This piece takes the heads of the two screws that hold the tail on a foam toy airplane. It sits in the foam belly under the tail. Stations are mm behind the nose, heights mm above the belly's flat part.

The belly line there rises 8° aft, from height 11.8 at station 225, and the body is at least 14 mm wide as far as station 258. The screws, 1.7 × 10 mm with heads 3.2 × 1.4 mm, go straight up at stations 233 and 251. Their threaded bosses, 4.3 mm across, end at height 23, level with the tailplane's underside, and the thread runs up to 28.4. Foam fills everything between the belly and 23.

A parent tightens each screw to about 78 N. The foam mustn't be crushed, and nothing should stick out of the belly. We need 100,000 a year.

Foam can't bear 78 N under a 3.2 mm head, so this piece carries the clamp load straight to the threaded bosses. It is moulded in ABS.

Two bosses, 4.4 mm at the root, rise to height 23 and meet the threaded ones end to end. On roughly 11 mm² of ring the clamp makes about 7 MPa, which is easy for ABS. The head seats lie at 17.6, so a 10 mm screw ends at 27.6: 4.6 mm into the thread, and still inside it.

Since the belly slopes, the heads sit in two cups of different depth, with walls of about 1.2 mm and room round the head for the screwdriver. A plate 33 × 7.4 × 1.2 mm joins them, follows the 8° belly line and lies flush. It spreads the pull over the foam and keeps both cups upright. Cups and bosses all draw along the line of the screws, so the mould needs no slides.

The part in FreeCAD (millimetres):

```python
"""Tail plate. Let into the belly: the screws' heads bear in its two cups, and draw it up against the fuselage's foam."""

import math
import FreeCAD as App
import Part
from FreeCAD import Vector


def tan(degrees):
    return math.tan(math.radians(degrees))


WALL = 1.2  # of the ABS mouldings
DRAFT = 0.7
GLUE = 0.1
TAIL_Z = 23
TAIL_SCREWS = (233, 251)
CLEAR_D = 2
BOSS_D = 4.4
HEAD_WAY = 3.9
TAIL_PLATE_W, TAIL_PLATE_Y, TAIL_PLATE_Z, TAIL_PLATE_SLOPE = 7.4, (225, 258), 11.8, 8  # let into the belly; the height of its front end
TAIL_HEAD_Z, CUP_D = 17.6, 6.2


def span(ends):
    return ends[1] - ends[0]


def side_view(points, width):
    """An outline of (y, z) points, carried across the airplane."""
    corners = [Vector(-width / 2, y, z) for y, z in points]
    outline = Part.Face(Part.makePolygon(corners + corners[:1]))
    return outline.extrude(Vector(width, 0, 0))


def tail_plate_z(y):
    return TAIL_PLATE_Z + (y - TAIL_PLATE_Y[0]) * tan(TAIL_PLATE_SLOPE)


def tail_plate_slab(low, high):
    """The tail plate's outline, between two heights over its sloping face."""
    front, back = TAIL_PLATE_Y
    slab = side_view([(y, tail_plate_z(y) + up) for y, up in ((front - 1, low), (back + 1, low), (back + 1, high), (front - 1, high))], 2 * TAIL_PLATE_W)
    block = Part.makeBox(TAIL_PLATE_W, span(TAIL_PLATE_Y), TAIL_Z, Vector(-TAIL_PLATE_W / 2, front, 0))
    uprights = [e for e in block.Edges if abs(e.BoundBox.ZLength - TAIL_Z) < 0.01]
    return slab.common(block.makeFillet(1, uprights))


def post(diameter, height, place):
    """A drafted boss, up from the given place."""
    tip = diameter / 2 - height * tan(DRAFT)
    return Part.makeCone(diameter / 2, tip, height, place)


def tail_screw_ways():
    ways = []
    for y in TAIL_SCREWS:
        ways.append(Part.makeCone(HEAD_WAY / 2 + GLUE, HEAD_WAY / 2, 8, Vector(0, y, TAIL_HEAD_Z - 8)))
        ways.append(Part.makeCylinder(CLEAR_D / 2, TAIL_Z - TAIL_HEAD_Z, Vector(0, y, TAIL_HEAD_Z)))
    return ways


plate = tail_plate_slab(0, WALL)
for y in TAIL_SCREWS:
    cup = post(CUP_D + 2 * GLUE, TAIL_HEAD_Z + WALL - TAIL_PLATE_Z, Vector(0, y, TAIL_PLATE_Z))
    cup = cup.cut(tail_plate_slab(-6, WALL / 2))
    boss = post(BOSS_D, TAIL_Z - TAIL_HEAD_Z - WALL, Vector(0, y, TAIL_HEAD_Z + WALL))
    plate = plate.fuse(cup).fuse(boss)
for way in tail_screw_ways():
    plate = plate.cut(way)

result = plate.removeSplitter()
Part.show(result)
```
